- Four of these hang from a fixed plate and guide a sprung drive wheel up and down by 15 mm. Depths are below that plate's underside.
- Fixed plate: 20 mm steel, with a flat seat for each post, 72.4 mm across and 3 mm deep, in its underside, and a 22 mm hole through the middle of each seat.
- Each post runs in a linear ball bush of 60 mm bore, from 115 to 324 mm deep at mid travel.
- The bush hangs in a moving plate whose top lies at 105 mm, with a 64 mm hole round the post. The post must stop that plate after 15 mm of rise.
- After 15 mm of droop the bush must land on a rubber ring, 80 x 10 mm, at the post's lower end. A washer with a 13.5 mm hole holds the ring from below.
- A coil spring of 74 mm bore surrounds the post between the plates.
- Load on each: 1.16 kN sideways, acting at the floor, 455 mm deep. Pull at full droop: about 1.5 kN.
- 320 a year.

Balls roll on it, so the surface must be hard: C45, turned, with the running length induction hardened and ground to 59.97 mm.

The top is a 72 mm head. It fits the seat above, passes inside the spring, and is wider than the 64 mm hole, so its shoulder at 90 mm depth stops the plate. A 1.5 mm blend eases the corner under it.

At the seat the side load makes 1.16 kN x 455 mm = 530 N m. One M20 bolt in a 36 mm deep thread holds the head. With about 150 kN of preload on a 70 mm face, the joint opens only near 150 x 70 / 8 = 1,300 N m. In the running length the stress is about 20 N/mm²; the bush sets the diameter, not strength.

The post is 352 mm long, which puts its end 10 mm below the bush at full droop, room for the ring. An M12 thread there takes the ring's washer.

The model, in FreeCAD:

```python
"""Suspension post, upright: z = 0 is its lower end, 349 mm below the fixed plate's underside."""

import FreeCAD as App
import Part
from FreeCAD import Vector

ROLLING_PLAY = 0.03
LEAD_IN = 1  # chamfer on shafts, spigots and seats
END_TAP = 28
THICK = 20  # fixed plate, moving plate and the wheel's turntable under them
TABLE_Z = 256
RING_H = 28
RING_RECESS = 2
RING_Z = TABLE_Z + THICK - RING_RECESS
GEAR_BOSS_H, GEAR_W = 3, 23
GEAR_H = 2 * GEAR_BOSS_H + GEAR_W - 1
CARRIER_Z = RING_Z + RING_H + GEAR_H
POST_D = 60
POST_HEAD_D = 72
POST_BLEND = 1.5
POST_BOLT, POST_TAP, POST_RECESS = 20, 36, 3  # the seat stays shut to 1,300 N m
BALL_BUSH_L = 209
BALL_BUSH_PILOT = 10
SUSPENSION = 15
REBOUND_T = 10
SPRING_L = 105
SPRING_Z = CARRIER_Z + THICK
BRIDGE_Z = SPRING_Z + SPRING_L
POST_END_Z = CARRIER_Z + BALL_BUSH_PILOT - BALL_BUSH_L - SUSPENSION - REBOUND_T
POST_SHOULDER = SPRING_Z + SUSPENSION - POST_END_Z
POST_L = BRIDGE_Z + POST_RECESS - POST_END_Z


def lathe_section(profile):
    """Half section about z, from (diameter, z) corners."""
    points = [Vector(d / 2, 0, z) for d, z in profile]
    return Part.Face(Part.makePolygon(points + points[:1]))


shaft_d = POST_D - ROLLING_PLAY
POST_OUTSIDE = [
    (shaft_d - 2 * LEAD_IN, 0),
    (shaft_d, LEAD_IN),
    (shaft_d, POST_SHOULDER),
    (POST_HEAD_D - 2 * LEAD_IN, POST_SHOULDER),
    (POST_HEAD_D, POST_SHOULDER + LEAD_IN),
    (POST_HEAD_D, POST_L - LEAD_IN),
    (POST_HEAD_D - 2 * LEAD_IN, POST_L),
]

section = lathe_section([(0, 0)] + POST_OUTSIDE + [(0, POST_L)])
post = section.revolve(Vector(0, 0, 0), Vector(0, 0, 1), 360)

corner = [
    e for e in post.Edges
    if isinstance(e.Curve, Part.Circle)
    and abs(e.CenterOfMass.z - POST_SHOULDER) < 0.1
    and e.Curve.Radius < POST_D / 2
]
post = post.makeFillet(POST_BLEND, corner)

# Tapped holes are drawn at the thread's major diameter.
post = post.cut(Part.makeCylinder(12 / 2, END_TAP))
post = post.cut(Part.makeCylinder(POST_BOLT / 2, POST_TAP, Vector(0, 0, POST_L - POST_TAP)))

result = post
Part.show(result)
```
